- A link in the chain that joins the two halves of a toy vehicle's frame. It also carries a pin to the receiver.
- Datum: the centre of that pin, which runs along y. The chain runs along x.
- Pin: 4.8 mm shank, 4.93 mm friction pads, passing through. On the receiver's side its 5.8 mm collar reaches in to 3.3 mm from the datum.
- Neighbours at both ends: sockets with cross holes, 4.86 mm across with 1.86 mm arms, from x = ±4.1 to ±12. Two opposite lands in each grip the shaft.
- Beams lie on both sides, from y = ±4.05.
- Worst load: 8 N across the chain, 16 mm from the datum, when a motor stalls.
- Must push together by hand and come apart again.
- 80,000 needed each year.

Both neighbours are sockets, so this piece is the plug: a barrel with a cross stub on each side. The barrel is 7.4 mm across and 7.8 mm tall, with a counterbored 4.9 mm hole. Round 7.2 mm shoulders end at 3.9 mm, 0.2 mm short of the sockets, which the stubs alone keep in line. The stubs run on to 11.9 mm and fill the sockets to 0.1 mm.

The weak section is the stub's root. If the chain carried the load alone, 8 N × 12 mm = 96 N mm would act there, about 14 MPa on a 4.8 mm cross. Acetal takes that with a wide margin, and it slides into the sockets' lands without galling.

Stubs and hole are square to each other. With the mould parting through the stubs and opening along the hole, two plates form everything. It is injection moulded and gated on the barrel.

CAD program (CadQuery, mm):

```python
"""Twin axle hub, about the brief's datum. The pin's hole runs along z here, which is the brief's y."""

from math import radians, tan
import cadquery as cq

PITCH = 8
PLAY = 0.1  # each element is this much short of its room at each face
BEAM_W = 7.4
BEAM_T = PITCH - 2 * PLAY
HOLE_D = 4.9
RECESS_D, RECESS_H = 6, 0.7  # counterbore for a pin's collar or lip
AXLE_D, AXLE_ARM = 4.8, 1.8
ARM_D = 7.2  # round arms of connectors
DRAFT = 0.6
SLOPE = tan(radians(DRAFT))


def turned(*points):
    """The solid of revolution about z through (radius, z) points."""
    return cq.Workplane("XZ").polyline(points).close().revolve(360, (0, 0, 0), (0, 1, 0))


def axle_stub(length):
    """Cross axle from z = 0 up, with a lead-in at its tip."""
    r, lead = AXLE_D / 2, 0.5
    cross = (
        cq.Workplane("XY")
        .rect(AXLE_D + 1, AXLE_ARM)
        .extrude(length)
        .union(cq.Workplane("XY").rect(AXLE_ARM, AXLE_D + 1).extrude(length))
    )
    return cross.intersect(turned((0, 0), (r, 0), (r, length - lead), (r - lead, length), (0, length)))


def pin_hole(length=BEAM_T):
    """Standard pin hole about z = 0, with its counterbores."""
    r, wide, end, step = HOLE_D / 2, RECESS_D / 2, length / 2, length / 2 - RECESS_H
    mouth = [(r, step - 0.3), (r + 0.04, step), (wide - 0.05, step), (wide + 0.02, end)]
    foot = [(x, -z) for x, z in reversed(mouth)]
    return turned((0, -end), *foot, *mouth, (0, end))


def barrel(d=BEAM_W):
    end = d / 2 - SLOPE * BEAM_T / 2
    return turned((0, -BEAM_T / 2), (end, -BEAM_T / 2), (d / 2, 0), (end, BEAM_T / 2), (0, BEAM_T / 2))


def shoulders():
    """The round seats of the stubs on a barrel, along x, with drafted faces."""
    reach = PITCH / 2 - PLAY
    draft = (
        cq.Workplane("XZ")
        .polyline([
            (reach - 0.1, -reach), (reach, 0), (reach - 0.1, reach),
            (0.1 - reach, reach), (-reach, 0), (0.1 - reach, -reach),
        ])
        .close()
        .extrude(ARM_D, both=True)
    )
    return cq.Workplane("YZ").circle(ARM_D / 2).extrude(reach, both=True).intersect(draft)


def axle_hub():
    stub = (
        axle_stub(PITCH + 0.5 - PLAY)
        .rotate((0, 0, 0), (0, 1, 0), 90)
        .translate((PITCH / 2 - 0.5, 0, 0))
    )
    return (
        barrel()
        .union(shoulders())
        .union(stub)
        .union(stub.mirror("YZ"))
        .cut(pin_hole())
    )


result = axle_hub()
```
